Please design the block that joins an actuator case to the three posts over its valve. Origin: output axis at the case's underside; down is negative. The case is 71.4 mm wide and has a 43 mm recess, 1.5 deep, on the axis. Its 8-32 threads at (-21.5, ±30.5) and (22.5, 22.5) are free for 10.5 mm. The posts' shoulders meet the block at -11.4, at (-22.5, ±22.5) and (22.5, -22.5). Each post has a 6.15 mm spigot, 2 long, and an 8-32 screw that rises through it to -2.2. Inside, a 38 mm drive wheel turns in the case from +0.3 upward, its two drive pins reach down through the block and sweep a 35 mm circle, and a 50 mm coupling disc rises to -7.8. The valve must stay centred within 0.2 mm. Reaction torque is 1.8 N m; an overrun pulls the posts from the case with 1,160 N. Acid fumes and wash-down. Quantity: 2,000 a year.

Centring decides this part, so every locating feature is cut in solid 6061, milled from both sides and then anodised against the fumes. At 2,000 a year that needs no tooling.

A 42.95 mm register stands 1.3 mm high, so it centres in the case's recess without touching bottom. Seats of 6.2 mm, 2.2 deep, take the posts' spigots in the same way.

The middle is open: 40 mm clears the drive wheel, which turns inside the register, by 1 mm a side, and the pins by 2.5 mm. Below -3 it widens to 51 mm, because the coupling disc rises 3.6 mm into the block.

The post screws hold in 7 mm of thread. An overrun loads the two on opposite sides of the axis, with 1,160 / 2 = 580 N each.

Where the block is screwed to the case it is cut back to 2.2 mm. A 12.7 mm screw on a 1.2 mm washer then reaches 9.3 mm into the threads, and its head stays inside the block's thickness. A 4 mm side hole opens the bore to the outside.

CAD program (OpenSCAD, mm):

```openscad
// Adapter block. Its top, which lies on the case, is at z = 0.

$fn = 96;
eps = 0.01;

UNC_D = 4.17;
UNC_CLEAR = 4.5;
POST_XY = 22.5;
// seats that centre the valve under the output
POST_SEAT_D = 6.2;
POST_SEAT_H = 2.2;
REGISTER_D = 43;
REGISTER_H = 1.5;
POSTS = [[-POST_XY, -POST_XY], [POST_XY, -POST_XY], [-POST_XY, POST_XY]];
KIT_HOLE = [POST_XY, POST_XY];  // third screw of the block
BLOCK_L = 56;
BLOCK_T = 11.4;
BLOCK_BORE = 51;
EAR_T = 2.2;
EAR_R = 4.1;
KIT_SINK = 8;
BLOCK_LIP = 3;  // carries the register
VENT_D = 4;
VENT_Z = -6.2;
CASE_L = 101.1;
CASE_W = 71.4;
CASE_R = 5.2;
CASE_END = -26.7;
CASE_X = CASE_END + CASE_L / 2;
CORNERS = [for (j = [-1, 1]) [CASE_X - 90.7 / 2, j * 61 / 2]];  // 8-32 mounting pattern
WELL_D = 40;
PILOT_PLAY = 0.05;

module rounded_rectangle(l, w, r) {
    offset(r = r) square([l - 2 * r, w - 2 * r], center = true);
}

module block_outline() {
    translate([CASE_END + BLOCK_L / 2, 0]) rounded_rectangle(BLOCK_L, CASE_W, CASE_R);
}

// Open to both sides of a corner, round the screw there.
module notch(x, y) {
    translate([x - 2, y + 2 * sign(y)])
        rounded_rectangle(2 * EAR_R + 4, 2 * EAR_R + 4, EAR_R);
}

module block() {
    difference() {
        union() {
            translate([0, 0, -BLOCK_T])
                linear_extrude(BLOCK_T)
                    difference() {
                        block_outline();
                        for (p = concat(CORNERS, [KIT_HOLE]))
                            translate(p) circle(d = UNC_CLEAR);
                        for (p = POSTS)
                            translate(p) circle(d = UNC_D);
                    }
            translate([0, 0, -eps])
                cylinder(d = REGISTER_D - PILOT_PLAY, h = REGISTER_H - 0.2 + eps);
        }

        translate([0, 0, -BLOCK_T - eps])
            cylinder(d = WELL_D, h = BLOCK_T + REGISTER_H + 2 * eps);
        translate([0, 0, -BLOCK_T - eps])
            cylinder(d = BLOCK_BORE, h = BLOCK_T - BLOCK_LIP + eps);
        for (p = POSTS)
            translate([p[0], p[1], -BLOCK_T - eps])
                cylinder(d = POST_SEAT_D, h = POST_SEAT_H + eps);

        // room for the screw heads
        translate([0, 0, -BLOCK_T - eps])
            linear_extrude(BLOCK_T - EAR_T + eps) {
                for (c = CORNERS)
                    notch(c[0], c[1]);
                translate(KIT_HOLE) circle(d = KIT_SINK);
            }

        // side hole
        translate([0, -CASE_W / 2 - eps, VENT_Z])
            rotate([-90, 0, 0])
                cylinder(d = VENT_D, h = CASE_W / 2 + eps);
    }
}

block();
```
